Fitters step on the lift-out floor panels of our wash cabinet when they clean it. Each panel is a 1.5 mm stainless sheet, 698 long and 347 wide, with a flange 45 deep folded down along each long edge. Its short ends rest on two bearers that are 675 apart, face to face. Design the stiffener that is welded under the middle of the panel, along its length.

A foot puts 1,000 N on the middle of the panel. It may land right over the stiffener, so size that to carry the whole load alone. The panel must lift straight up between the bearers without catching, and stand flat on the floor once it is out. Hot water and alkaline detergent at 60 °C run over it and drip from it all day. There are five panels to a machine and 40 machines a year, so 200 stiffeners.

This is a plain bar on edge, laser-cut from 3 mm stainless 304, the same steel as the panel, so that it welds well and stands the detergent.

It is 43.5 high. Under the 1.5 mm sheet that brings its lower edge level with the 45 mm flanges, so the panel stands flat when it is put down.

The 1,000 N at mid-span gives 1,000 × 675 / 4 = 169 N·m. The bar alone has 3 × 43.5² / 6 = 946 mm³, so it sees 178 MPa, below the 210 MPa or so at which 304 yields. A 2 mm bar would see 267 MPa and bend for good. In use the sheet and its flanges help, so the real stress is lower.

The length is 667, which leaves 4 mm to the bearer at each end. The panel therefore lifts out freely, and only the sheet's own ends rest on the bearers.

The part in OpenSCAD (millimetres):

```openscad
// Panel rib.

$fn = 96;

WALL = 1.5;
RIB = 25;
SUMP_WAY = [410, 1110];
SUMP_JOINT = 2;
SUMP_DEEP = 45;
SUMP_RIB_T = 3;
SUMP_HALF = (SUMP_WAY[1] - SUMP_WAY[0] - SUMP_JOINT) / 2;
SUMP_FLANGE = SUMP_HALF - RIB / 2 - 3;  // half the length of flanges and rib, which lift out between the bearers

function both(half) = [-half, half];

// A box over a span of each axis.
module block(x, y, z) {
    translate([x[0], y[0], z[0]])
        cube([x[1] - x[0], y[1] - y[0], z[1] - z[0]]);
}

x = both(SUMP_FLANGE);
y = both(SUMP_RIB_T / 2);
z = [-SUMP_DEEP, -WALL];

block(x, y, z);
```
